This is the stand of a solar ornament, 3,000 a year, used on a table or on a stick outdoors in showers. Measured from the centre of the foot, it holds a motor of 24.4 mm diameter and 12.8 mm length on the vertical axis, front face up at 60 mm, with terminals reaching 3.2 mm below the can; and a 15 g solar panel, 57 x 59 mm, leaning 25° from upright, the top edge of its back 14 mm ahead of the axis and 61 mm up, with two studs on that back, 3 mm across, 1 mm high, 8 mm apart and 4.5 mm below the edge. The motor goes in from above with two 0.8 mm leads already soldered to the studs, the whole product weighs 75 g and must resist 3.1 mN m of tipping, and sticks of 4.8 to 5.1 mm must hold in the foot.

Solid beech gives weight low down without a mould, and a round post is quick to turn. At 35 mm diameter the foot's edge is 17 mm out. The panel draws the centre of mass about 6 mm forward, so the foot bears 0.075 x 9.81 x 11 = 8 mN m. A 30 mm post would also leave a panel seat at most 8 mm wide, too narrow for the studs.

The pocket is 24.7 mm, so the wood can move round the can, and 12.8 deep, so the face sits flush. Its shoulder stops the can above a 20 mm relief, 5 deep, for terminals and leads.

The sloping seat has a keyway 1.1 mm deep that places the studs. A 3.2 mm slot, open at the top, lets the soldered leads go down with the motor. Water leaves by a 4 mm drain and a 5 mm outlet that falls 5° to the front, above the blind stick socket. That socket narrows from 5.2 to 4.6 mm, so any of the sticks wedges.

The part in build123d (millimetres):

```python
"""Base."""

from math import radians, tan
from build123d import *

CAN_H = 12.8
BASE_D, BASE_H, BASE_EDGE, FOOT_CHAMFER = 35, 60, 2.5, 0.5
POCKET_D, POCKET_CHAMFER = 24.7, 0.3  # the play round the 24.4 can lets the wood move
RELIEF_D, RELIEF_H = 20, 5  # room for the motor's rear boss, its terminals and the leads' slack
SLOT_W, SLOT_L, SLOT_DEPTH = 3.2, 13, 12  # in the panel's seat and open at the top, so that the motor drops in with its leads on
KEYWAY_DEPTH = 1.1  # across the seat, as wide as the slot; the panel's two studs sit in its ends
DRAIN_D, OUTLET_D, OUTLET_Z, OUTLET_FALL = 4, 5, 30, 5
SOCKET_D, SOCKET_END_D, SOCKET_GUIDE, SOCKET_DEPTH, SOCKET_CHAMFER = 5.2, 4.6, 10, 20, 0.5
DRILL_POINT = 118
OUTLET = Location((0, 0, OUTLET_Z), (90 + OUTLET_FALL, 0, 0))  # its z runs outward
PANEL_TILT, PANEL_TOP_Y, PANEL_TOP_Z = 25, -14, 61
STUD_X = 4
STUD_Y = -4.5
PANEL = Location((0, PANEL_TOP_Y, PANEL_TOP_Z), (90 - PANEL_TILT, 0, 0))
UP = (Align.CENTER, Align.CENTER, Align.MIN)
DOWN = (Align.CENTER, Align.CENTER, Align.MAX)


def point_length(d):
    """How far a drill's point runs ahead of its full diameter."""
    return d / 2 / tan(radians(DRILL_POINT / 2))


with BuildPart() as base:
    Cylinder(BASE_D / 2, BASE_H, align=UP)
    fillet(base.edges().filter_by(GeomType.CIRCLE).sort_by(Axis.Z)[-1], BASE_EDGE)
    chamfer(base.edges().filter_by(GeomType.CIRCLE).sort_by(Axis.Z)[0], FOOT_CHAMFER)
    with Locations((0, 0, BASE_H)):
        CounterSinkHole(POCKET_D / 2, POCKET_D / 2 + POCKET_CHAMFER, CAN_H, 90)
        Hole(RELIEF_D / 2, CAN_H + RELIEF_H)
        Hole(DRAIN_D / 2, BASE_H - OUTLET_Z)
    with Locations(OUTLET * Pos(Z=-OUTLET_D / 2)):  # the drain's outlet
        Cylinder(OUTLET_D / 2, BASE_D, align=UP, mode=Mode.SUBTRACT)
        Cone(0, OUTLET_D / 2, point_length(OUTLET_D), align=DOWN, mode=Mode.SUBTRACT)
    with BuildSketch(Plane.XZ):  # stick socket
        Polygon((0, 0), (SOCKET_D / 2 + SOCKET_CHAMFER, 0), (SOCKET_D / 2, SOCKET_CHAMFER), (SOCKET_D / 2, SOCKET_GUIDE),
                (SOCKET_END_D / 2, SOCKET_DEPTH), (0, SOCKET_DEPTH + point_length(SOCKET_END_D)), align=None)
    revolve(axis=Axis.Z, mode=Mode.SUBTRACT)
    split(bisect_by=Plane(PANEL), keep=Keep.BOTTOM)  # the panel's seat
    with BuildSketch(Plane(PANEL)):  # lead slot
        SlotCenterPoint((0, -SLOT_L / 2), (0, -SLOT_L), SLOT_W)
    extrude(amount=-SLOT_DEPTH, mode=Mode.SUBTRACT)
    with BuildSketch(Plane(PANEL)):  # keyway
        SlotCenterPoint((0, STUD_Y), (STUD_X, STUD_Y), SLOT_W)
    extrude(amount=-KEYWAY_DEPTH, mode=Mode.SUBTRACT)

result = base.part
```
